- The soft skin that the hand holds on each handle of a hand seamer.
- Datum: the handle's pivot hole. X runs rearward, Y away from the second handle.
- It covers a hard polypropylene sleeve from about X 37 to X 136. The sleeve is 15.4 mm wide in front and 18 mm behind X 114. Its back is at Y 26.5, and its underside rises from Y 9.3 to Y 13.2.
- The sleeve has a raised front lip up to Y 32, and two fins up to Y 31.5 at X 63 and Y 35.5 at X 69.
- Behind X 136 a bare hard butt continues the shape to X 174, up to 25 mm wide, with its back at Y 28.5.
- The handle itself is a steel channel 10.4 mm wide with its back at Y 24.5. It enters through the skin's front end and runs inside the sleeve into the butt. On one of the two handles the opened latch comes to rest against that front end.
- When shut, the handles lean toward each other by 1.5° each; the grips must not touch even in a full squeeze.
- Squeeze of 300 N, in wet gloves, with the thumb free to reach a latch in front.
- 60,000 a year.

Wet gloves call for a soft surface and for shapes that stop the hand from sliding. I mould a thermoplastic elastomer over the sleeve as a second shot, about 2 mm thick over the back and 3.5 mm on the wide rear flanks, so it cushions without feeling loose.

The front lip and a horn 10 mm high form a saddle for the thumb, close to the latch. Behind the horn there is almost 100 mm for the palm, counting the butt. The fins leave only 3 mm of soft material over the horn's tip, which keeps it stiff and avoids a thick lump that would cool slowly.

The grip is 19.4 mm wide in front and grows to the butt's 25 mm. A crowned band runs along its middle with a sloping facet on each side, so the mould can part along the middle and both halves have draft. The one exception is the slope behind the lip, which swells by up to 0.4 mm toward the edges of the band; the skin is soft enough to spring out of the mould there.

The underside stays at Y 7.5 or higher. With the handles leaning in, that leaves about 11 mm between the two grips when shut. The skin ends at a step against the butt.

The model, in CadQuery:

```python
"""Grip."""

import cadquery as cq
import math

LENGTH = 248
PIVOT_X = 73.5
SHEET, BEND_R, CHANNEL_W = 1.5, 2.25, 10.4
BACK_FROM, BACK_TO, BACK_Y = 16, 162, 24.5  # the steel runs on into the butt
NOSE_X, NOSE_Y, EAR_X, EAR_Y, EDGE_Y = -10.8, 2.5, -4.5, 8, 2.5
TAPER_FROM, TAPER_TO = (45.5, 11.4), (BACK_TO, 15.9)  # the walls keep their full depth up to the grip, and taper inside it
WALL = [(BACK_FROM, BACK_Y, 0), (BACK_FROM, 19, 3.5), (3, EAR_Y, 5), (EAR_X, EAR_Y, 3), (NOSE_X, NOSE_Y, 2),
        (NOSE_X, -NOSE_Y, 2), (EAR_X, -EAR_Y, 3), (9, -EAR_Y, 2), (17.5, 1.5, 6),
        (24.5, EDGE_Y, 10), (39.5, EDGE_Y, 4), (*TAPER_FROM, 8), (*TAPER_TO, 3), (BACK_TO, BACK_Y, 0)]
HORN_X, SEAM_X, BUTT_X, END_X = 67.5, 136, 161.5, LENGTH - PIVOT_X - 0.5
GRIP_IN, BUTT_IN, GRIP_OUT, LIP_Y, HORN_Y = 7.5, 11.5, 28.5, 34, 38.5  # the grips stay apart under a full squeeze
GRIP_W, BUTT_W, HORN_W, CROWN_W, FACET_W = 19.4, 25, 15.4, 11.6, 26
CROWN = 0.35, 0.12  # the share of the shift at the edge of the middle band
FLANK_R, SEAM_R, MOULD_DRAFT = 1.5, 1, 1
GRIP_SIDE = [(33.5, LIP_Y, 2, 4, -4), (39.5, LIP_Y, 5, 4, -4), (47, GRIP_OUT, 7, 2.5, -4), (BUTT_X, GRIP_OUT, 18, 0, -3.5),
             (END_X, 23.5, 2, -0.6, -3), (END_X, 14, 2, -0.6, 2), (BUTT_X, BUTT_IN, 18, 0, 3), (128, BUTT_IN, 100, 0, 3),
             (80, GRIP_IN, 150, 0, 3), (45, GRIP_IN, 2, 1.5, 3)]
GRIP_PLAN = [(32, 7.5, 0), (44.5, GRIP_W / 2, 8), (98.5, GRIP_W / 2, 30), (113.5, BUTT_W / 2, 40), (165, BUTT_W / 2, 11), (END_X + 1, 5.6, 0)]
HORN_SIDE = [(48, 20, 2, 0, -1.5), (48, 27, 2, 0, -4), (57.5, 29.1, 10, -1, -4), (HORN_X, HORN_Y, 2, -1, -4),
             (73, HORN_Y, 2, -2.5, -4), (74.5, 29.1, 5, -2.5, -4), (84, 27, 2, -2.5, -4), (84, 20, 2, -2.5, -1.5)]
HORN_PLAN = [(46, 9.3, 0), (57, 9.3, 20), (74, HORN_W / 2, 20), (85, HORN_W / 2, 0)]
SKIN, SLEEVE_W, SLEEVE_REAR_W = 2, 15.4, 18
SLEEVE_OUT = GRIP_OUT - SKIN
SLEEVE_SIDE = [(36.5, LIP_Y - SKIN, 0.6, 3, -4), (39.7, LIP_Y - SKIN, 1, 1.5, -4), (46.5, SLEEVE_OUT, 3, 1, -4),
               (SEAM_X + 1, SLEEVE_OUT, 0.5, 0, -4), (SEAM_X + 1, 13.2, 0.5, 0, 2.5), (46.4, 9.3, 0.5, 2, 2.5)]
SLEEVE_PLAN = [(35, 6.4, 0), (47, SLEEVE_W / 2, 8), (99, SLEEVE_W / 2, 30), (114, SLEEVE_REAR_W / 2, 40), (END_X, SLEEVE_REAR_W / 2, 0)]
FINS, FIN_T, FIN_W = [(63, 31.5), (69, 35.5)], 2.5, 11


def polar(r, angle, about=(0, 0)):
    return about[0] + r * math.cos(math.radians(angle)), about[1] + r * math.sin(math.radians(angle))


def outline(corners, workplane):
    """A closed wire on the workplane through corners (x, y, radius)."""
    points, ends = [cq.Vector(x, y) for x, y, _ in corners], []
    for before, point, after, (_, _, r) in zip(points[-1:] + points, points, points[1:] + points, corners):
        u, v = (before - point).normalized(), (after - point).normalized()
        leg = r / math.tan(u.getAngle(v) / 2)
        ends.append((point + u * leg, point + v * leg))
    wire = workplane.moveTo(ends[-1][1].x, ends[-1][1].y)
    for (start, end), (_, _, r) in zip(ends, corners):
        wire = wire.lineTo(start.x, start.y)
        if r:
            wire = wire.tangentArcPoint((end.x, end.y), relative=False)
    return wire.wire()


def both_sides(half):
    return [(x, -y, r) for x, y, r in half] + half[::-1]


def channel():
    """The handle behind its ears as a solid bar."""
    wall = outline(WALL, cq.Workplane("XY")).extrude(CHANNEL_W, both=True)
    return (
        cq.Workplane("YZ", origin=(BACK_FROM, 0, 0))
        .rect(2 * BACK_Y, CHANNEL_W)
        .extrude(BACK_TO)
        .edges("|X")
        .fillet(BEND_R + SHEET)
        .intersect(wall)
    )


def faceted(side, plan, radius=0):
    """A grip's body: a crowned band along its middle, a sloping facet to each side of it, and flanks that follow the plan."""
    def section(z, fx, fy):
        corners = [(x + fx * dx, y + fy * dy, r) for x, y, r, dx, dy in side]
        return outline(corners, cq.Workplane("XY", origin=(0, 0, z))).val()

    def loft(*sections):
        return cq.Workplane(obj=cq.Solid.makeLoft(list(sections)))

    flanks = outline(both_sides(plan), cq.Workplane("XZ")).extrude(-2 * BACK_Y)
    half = loft(section(CROWN_W / 2, *CROWN), section(FACET_W / 2, 1, 1)).intersect(flanks)
    if radius:
        half = (
            half.edges()
            .filter(lambda e: e.geomType() != "LINE" or abs(e.tangentAt(0).y) < 0.99999)
            .sort(lambda e: e.positionAt(0.5).z)[-1]
            .fillet(radius)
        )
    band = loft(section(-CROWN_W / 2, *CROWN), section(0, 0, 0), section(CROWN_W / 2, *CROWN))
    return band.union(half).union(half.mirror("XY"))


def grip_outside():
    """The grip's skin as the hand meets it, parted from the butt at the seam."""
    whole = faceted(GRIP_SIDE, GRIP_PLAN, FLANK_R).union(faceted(HORN_SIDE, HORN_PLAN, FLANK_R))
    behind = outline(
        [(SEAM_X, 0, 0), *both_sides([(*polar(FACET_W, 90 - MOULD_DRAFT, (SEAM_X, 0)), 0), (LENGTH, FACET_W, 0)])],
        cq.Workplane("XZ"),
    ).extrude(-2 * BACK_Y)
    return (
        whole.cut(behind)
        .edges()
        .filter(lambda e: abs(e.Center().x - SEAM_X) < 0.3 and abs(e.Center().z) > 0.1)
        .fillet(SEAM_R)
    )


def sleeve():
    """The part of the core that lies under the skin."""
    part = faceted(SLEEVE_SIDE, SLEEVE_PLAN)
    for x, y in FINS:
        fin = (
            cq.Workplane("XY", origin=(x, SLEEVE_OUT, 0))
            .slot2D(2 * (y - SLEEVE_OUT), FIN_T, 90)
            .extrude(FIN_W / 2, both=True, taper=MOULD_DRAFT)
        )
        part = part.union(fin)
    return part


result = grip_outside().cut(sleeve()).cut(channel())
```
